Flywheel and crank for a desk engine that gives about 1 mJ a turn. Datum: the face next to the post, on the axis; distances run away from the post.

- Bearings: two, 8 mm outside, from 0 to 6 mm. The fixed axle's end, with a 4.5 mm clip, reaches 7.65 mm.
- Crank pin: steel dowel 2 × 8 mm, 4.5 mm off centre, from 8.75 to 16.75 mm. The rod's eye needs a face to run against at 12.75 mm.
- Cylinder: more than 26.5 mm from the axis, its wall stands 6.5 mm from datum.
- Post: ends 2 mm in front of datum.
- Cover: 53 mm below the axis.

About 3 g hangs on the crank and needs balancing. The wheel should store 1 mJ at 200 rpm and weigh under 15 g. Crank force 0.3 N; room air up to 30 °C. 50,000 a year.

The wheel must store energy with little weight, so the mass goes to the rim. ABS moulds it in one piece with hub and crank. At 85 mm across, with a rim 5 mm wide and 3 mm thick, about 4 g of rim holds 1.4 mJ at 200 rpm. Five curved spokes join it to the hub.

The hub is 12 mm across. Its seat is bored to 7.95 mm, true to the rim, and grips the 8 mm bearings up to 45 °C. A relief behind clears the clip and the axle's end.

The crank boss ends at 12.75 mm as the rod's face, with a hole 4 mm deep where the pin is bonded.

Behind the rim, a groove on the crank's side and a ridge opposite, each 0.75 mm high over 150°, balance the 3 g at 4.5 mm. The ridge stays well clear of the cylinder. Drafted windows let a two-plate mould open.

CAD program (CadQuery, mm):

```python
"""Flywheel. The front face lies on z = 0, the hub points to -z, and the crank lies along +x."""

import math

import cadquery as cq

DRAFT, RIB_DRAFT = 1, 5  # the wheel's edges lean by the draft, its balance groove and ridge by the rib draft
LEAD_IN = 0.3
CRANK_R = 4.5
EYE_ROOM = 1.5  # left for the rod's eye, between the crank boss and the cap that keeps it on the pin
BEARINGS = 2
BEARING_W = 3
WHEEL_D, WHEEL_T, WHEEL_Y = 85, 3, -13.5
RIM_INSIDE_D, WEB_D, SPOKES = 75, 20.5, 5
SPOKE_BACK = (28, 24.5, 159)  # arc: radius, and its centre's distance and angle from the crank
SPOKE_HOLLOW = (29, 28.5, 106.5)
TIP_R, HEEL_R, ROOT_R = 2, 5, 2.5  # corners of a window
BALANCE_W, BALANCE_H, BALANCE_ARC = 3, 0.75, 150  # a groove and a ridge behind the rim balance the 3 g on the crank
HUB_D, HUB_L, HUB_ROOT, HUB_EDGE = 12, 10, 0.8, 2
SEAT_D, RELIEF_D, RELIEF_DEPTH = 7.95, 5.5, 2  # bored true; the outer rings are pressed in dry
CRANK_BOSS_D, PIN_HOLE, PIN_DEPTH = 5, 2.2, 4  # the crank pin is bonded in, square in a jig and down on the hole's floor
SEAT_L = BEARINGS * BEARING_W
CRANK_BOSS_Y = -EYE_ROOM / 2
CRANK_BOSS_L = CRANK_BOSS_Y - WHEEL_Y


def lean(length, draft):
    """How far a wall with this draft moves sideways over a length."""
    return length * math.tan(math.radians(draft))


def polar(radius, angle):
    return (radius * math.cos(math.radians(angle)), radius * math.sin(math.radians(angle)))


def window(grow):
    """The outline of one window, moved outward by grow."""
    hollow_r, hollow_distance, hollow_angle = SPOKE_HOLLOW
    back_r, back_distance, back_angle = SPOKE_BACK
    hollow = cq.Location((0, 0, 0), (0, 0, 1), hollow_angle) * cq.Location((hollow_distance, 0, 0))
    back = cq.Location((0, 0, 0), (0, 0, 1), back_angle) * cq.Location((back_distance, 0, 0))
    return (
        cq.Sketch()
        .circle(RIM_INSIDE_D / 2 + grow)
        .push([hollow])
        .circle(hollow_r + grow, mode="i")
        .reset()
        .push([back])
        .circle(back_r - grow, mode="s")
        .reset()
        .circle(WEB_D / 2 - grow, mode="s")
        .reset()
        .vertices("not (<X or >X)")
        .fillet(ROOT_R + grow)
        .reset()
        .vertices("<X")
        .fillet(TIP_R + grow)
        .reset()
        .vertices(">X")
        .fillet(HEEL_R + grow)
        .reset()
    )


def arc_slot(middle, width, z):
    """The outline of a round-ended slot that runs along the rim."""
    radius = (WHEEL_D + RIM_INSIDE_D) / 4
    inner, outer = radius - width / 2, radius + width / 2
    start, end = middle - BALANCE_ARC / 2, middle + BALANCE_ARC / 2
    return (
        cq.Workplane("XY", origin=(0, 0, z))
        .moveTo(*polar(outer, start))
        .threePointArc(polar(outer, middle), polar(outer, end))
        .tangentArcPoint(polar(inner, end), relative=False)
        .threePointArc(polar(inner, middle), polar(inner, start))
        .tangentArcPoint(polar(outer, start), relative=False)
        .close()
        .val()
    )


def balance(middle, height):
    """A groove or ridge that narrows away from the back of the rim."""
    top_w = BALANCE_W - 2 * lean(BALANCE_H, RIB_DRAFT)
    return cq.Solid.makeLoft(
        [arc_slot(middle, BALANCE_W, -WHEEL_T), arc_slot(middle, top_w, -WHEEL_T + height)], True
    )


# disc and hub
wheel = (
    cq.Workplane("XZ")
    .polyline(
        [
            (0, 0),
            (WHEEL_D / 2, 0),
            (WHEEL_D / 2 - lean(WHEEL_T, DRAFT), -WHEEL_T),
            (HUB_D / 2 - lean(WHEEL_T, DRAFT), -WHEEL_T),
            (HUB_D / 2 - lean(HUB_L, DRAFT), -HUB_L),
            (0, -HUB_L),
        ]
    )
    .close()
    .revolve(360, (0, 0), (0, 1))
    .edges("<Z")
    .fillet(HUB_EDGE)
)

# windows between the spokes
opening = (
    cq.Workplane("XY")
    .placeSketch(window(0), window(lean(WHEEL_T, DRAFT)).moved(cq.Location((0, 0, -WHEEL_T))))
    .loft(ruled=True)
)
for i in range(SPOKES):
    wheel = wheel.cut(opening.rotate((0, 0, 0), (0, 0, 1), i * 360 / SPOKES))

wheel = wheel.cut(balance(0, BALANCE_H)).union(balance(180, -BALANCE_H))

# crank boss
wheel = wheel.union(
    cq.Workplane(
        obj=cq.Solid.makeCone(
            CRANK_BOSS_D / 2,
            CRANK_BOSS_D / 2 - lean(CRANK_BOSS_L, DRAFT / 2),
            CRANK_BOSS_L,
            cq.Vector(CRANK_R, 0, 0),
            cq.Vector(0, 0, -1),
        )
    )
)


def is_root(edge):
    """Whether the edge is where the hub or the crank boss meets the web."""
    p = edge.positionAt(0.5)
    return abs(p.z + WHEEL_T) < 0.01 and math.hypot(p.x, p.y) < WEB_D / 2 - 1


wheel = wheel.edges().filter(is_root).fillet(HUB_ROOT)

# bearing seat and relief
wheel = (
    wheel.faces(">Z")
    .workplane(origin=(0, 0, 0))
    .cskHole(SEAT_D, SEAT_D + 2 * LEAD_IN, 90, SEAT_L)
    .faces(">Z")
    .workplane(origin=(0, 0, 0))
    .hole(RELIEF_D, SEAT_L + RELIEF_DEPTH)
)

# hole for the crank pin
result = wheel.cut(
    cq.Workplane(
        obj=cq.Solid.makeCone(
            PIN_HOLE / 2,
            PIN_HOLE / 2 - lean(PIN_DEPTH, DRAFT / 2),
            PIN_DEPTH,
            cq.Vector(CRANK_R, 0, -CRANK_BOSS_L),
            cq.Vector(0, 0, 1),
        )
    )
)
```
